The front cover of a reception robot is the first thing guests see: a painted hourglass between two white side covers. 300 a year.

The body is a cone about a vertical axis, radius 200 at 35 mm above the floor, narrowing by 5.3°. At the front the cover runs from there up to a sloping ring, whose underside is 772 high at the middle.

The white covers lie 0.5 mm outside this one. Their front edges stand at these angles from straight ahead: 60° at height 32, 50° at 45, 41° at 80, 30° at 155, 21° at 255, 16° at 360, 15° at 470, 19° at 600, 26° at 685, 36° at 745, 45° at 774 and 52° at the ring. No gap may show there.

A sensor strip fills a slot on the middle line: 29 wide, from 245 to 672, with a 57 mm round at 456. Below it sit a 19 mm push button at 193 and two 3 mm lamps at 222, 5° to each side. Guests may push with 40 N; shelves behind give support. We can't pay for hard moulds over half a metre.

At about 746 mm tall this piece is too long for a hard mould, so I form it from ABS sheet and rout the outline. ABS forms easily and takes paint. The wall is 3 mm all over, with nothing moulded on.

The side edges follow the white covers but run 12 mm further under them. At the waist, 15° becomes about 19°, so the panel is some 105 mm wide there although less shows. The hidden lap covers routing error and heat movement.

At the top I stop 1 mm below the ring, so the panel can't push against it.

The strip's opening is the strip's own outline grown by 0.5 mm, an even seam that looks intended. The router cuts outline and opening from straight ahead. The button and lamp holes are drilled square to the sloping skin, so that the button's flange sits flat: 19.5 mm for the button and 3.1 mm for the lamps.

The model, in CadQuery:

```python
"""Front panel."""

import math
import cadquery as cq

FOOT_R, FOOT_Z, CONE = 200, 35, 5.3
RIM_Z, RIM_SLOPE = 793, 9
SKIN = 3
LAP = 12
SHELL_FOOT_Z = 32
SHELL_FRONT = [(60, SHELL_FOOT_Z), (50, 45), (41, 80), (30, 155), (21, 255), (16, 360), (15, 470), (19, 600), (26, 685), (36, 745), (45, 774)]  # degrees from the front, height
SHELL_TOP = (52, 114)
STRIP_W = 29
STRIP_Z = (245, 672)
SEAM = 0.5
SPEAKER_Z = 456
GRILLE_D = 57
BUTTON_Z, BUTTON_D, LAMP_Z, LAMP_ANGLE = 193, 19, 222, 5
RIM_GAP = 1


def sin(degrees):
    return math.sin(math.radians(degrees))


def cos(degrees):
    return math.cos(math.radians(degrees))


def tan(degrees):
    return math.tan(math.radians(degrees))


def about(angle, radius):
    """A point in plan, so many degrees to the left of straight ahead."""
    return radius * sin(angle), -radius * cos(angle)


def cone_r(z):
    return FOOT_R - (z - FOOT_Z) * tan(CONE)


def rim_z(angle):
    """Height at which the rim's plane meets the cone."""
    dip = cos(angle) * tan(RIM_SLOPE)
    return RIM_Z - cone_r(RIM_Z) * dip / (1 - dip * tan(CONE))


def on_skin(angle, z):
    """The plane that touches the cone there, its normal outward."""
    return cq.Plane(
        origin=(*about(angle, cone_r(z)), z),
        xDir=(cos(angle), sin(angle), 0),
        normal=(*about(angle, cos(CONE)), sin(CONE)),
    )


def cone(out):
    """The body, solid and grown by out; its seam lies at the back."""
    low, middle, high = FOOT_Z - 25, RIM_Z / 2, RIM_Z + 45
    return (
        cq.Workplane(cq.Plane(origin=(0, 0, low), xDir=(0, 1, 0), normal=(0, 0, 1)))
        .circle(cone_r(low) + out)
        .workplane(offset=middle - low)
        .circle(cone_r(middle) + out)
        .workplane(offset=high - middle)
        .circle(cone_r(high) + out)
        .loft()
    )


def seen(points):
    """Points (angle, z) of the cone as seen from the front."""
    return [(cone_r(z) * sin(angle), z) for angle, z in points]


def rim_points(first, last, rise):
    return [(a, rim_z(a) + rise) for a in (first + (last - first) * k / 10 for k in range(11))]


def strip(grow=0.0):
    """The strip with the round speaker grille, extruded to the front."""
    grille = (
        cq.Workplane("XZ", origin=(0, 0, SPEAKER_Z))
        .transformed(rotate=(0, 0, 90))  # keeps the circle's seam inside the strip
        .circle(GRILLE_D / 2 + grow)
        .extrude(FOOT_R + 20)
    )
    return (
        cq.Workplane("XZ", origin=(0, 0, sum(STRIP_Z) / 2))
        .rect(STRIP_W + 2 * grow, STRIP_Z[1] - STRIP_Z[0] + 2 * grow)
        .extrude(FOOT_R + 20)
        .edges("|Y")
        .fillet(8 + grow)
        .union(grille)
        .edges("|Y")
        .filter(lambda e: 10 < abs(e.Center().z - SPEAKER_Z) < GRILLE_D)
        .fillet(14 - grow)
    )


def front():
    """The hourglass, with a margin under each white shell."""
    margin = [(a + math.degrees(LAP / cone_r(z)), z) for a, z in SHELL_FRONT[2:-1]]
    top = rim_points(SHELL_TOP[0] + 5, -SHELL_TOP[0] - 5, -RIM_GAP)
    edge = seen([(SHELL_FRONT[0][0] + 2, FOOT_Z), *margin, top[0]])
    return (
        cq.Workplane("XZ")
        .spline(edge)
        .spline(seen(top))
        .spline([(-x, z) for x, z in edge])
        .moveTo(*edge[0])
        .lineTo(-edge[0][0], FOOT_Z)
        .wire()
        .extrude(FOOT_R + 20)
        .cut(strip(SEAM))
    )


FRONT_HOLES = [(0, BUTTON_Z, BUTTON_D + 0.5), (-LAMP_ANGLE, LAMP_Z, 3.1), (LAMP_ANGLE, LAMP_Z, 3.1)]  # angle from the panel's middle, z, diameter

piece = front().intersect(cone(0)).cut(cone(-SKIN))
for angle, z, diameter in FRONT_HOLES:
    piece = piece.cut(cq.Workplane(on_skin(angle, z)).circle(diameter / 2).extrude(2 * SKIN, both=True))

result = piece
```
